The electronics box of a small drone must keep light rain out, although its lid is held by only four small screws.

- The tub's rim has a groove 2 mm wide and 3 mm deep. Its centre line is 82 mm wide and 160 mm long. It narrows to 53 mm over the last 45 mm, with corners rounded by 8 mm at the front, 30 mm at the shoulders and 8 mm at the rear.
- The lid's skirt, 1 mm thick, enters the groove and stops 2 mm above its floor.
- The four 2.2 mm screws go into plastic, so the seal must be soft enough not to strip them or bow the lid.
- It is opened for repair only, and must spring back.
- −5 to 35 °C. 400 a year.

Four small screws in plastic can't squeeze solid rubber round a rim of nearly half a metre, so the seal is soft sponge sheet. It must be closed-cell, since open cells would soak up the rain and pass it on. I take EPDM with no neoprene in it, because neoprene gives off hydrogen chloride under a laser.

The groove gives the plan and the 2 mm width. The height is mine to choose. The skirt leaves 2 mm, and I make the ring 3 mm thick, so it is pressed by a third. That takes up warp in both mouldings and still leaves the sponge room to spring back. At 3 mm the free ring also fills the groove exactly to its edge, so it stays put while the lid is lowered and the skirt meets it at once.

It is one closed ring without a joint, since a joint would be the first place to leak. Its section is a plain rectangle, so it can be laser-cut from flat sheet. The middle that drops out is large enough for other small seals.

The model, in CadQuery:

```python
"""Box gasket, at its free height. x = 0 is the drone's middle, with its left side at +x; y runs aft from the drone's nose, so the ring's front lies at y = 290; z = 0 is the ring's underside."""

import cadquery as cq


def both(half):
    """A whole outline from its left half."""
    return [*half, *((-p[0], *p[1:]) for p in half[::-1] if p[0])]


def block(corners, height, grow):
    """A polygon grown all round and extruded; a corner's third number is its radius before growing."""
    body = (
        cq.Workplane("XY")
        .polyline([c[:2] for c in corners])
        .close()
        .offset2D(grow, "intersection")
        .extrude(height)
    )
    for x, y, radius in corners:
        corner = cq.selectors.NearestToPointSelector((x, y, height / 2))
        body = body.edges("|Z").edges(corner).fillet(radius + grow)
    return body


TUB = both(((41, 290, 8), (41, 405, 30), (26.5, 450, 8)))  # the groove's centre line
GASKET_T = 3
GROOVE_W = 2

gasket = block(TUB, GASKET_T, GROOVE_W / 2).cut(block(TUB, GASKET_T, -GROOVE_W / 2))

result = gasket
```
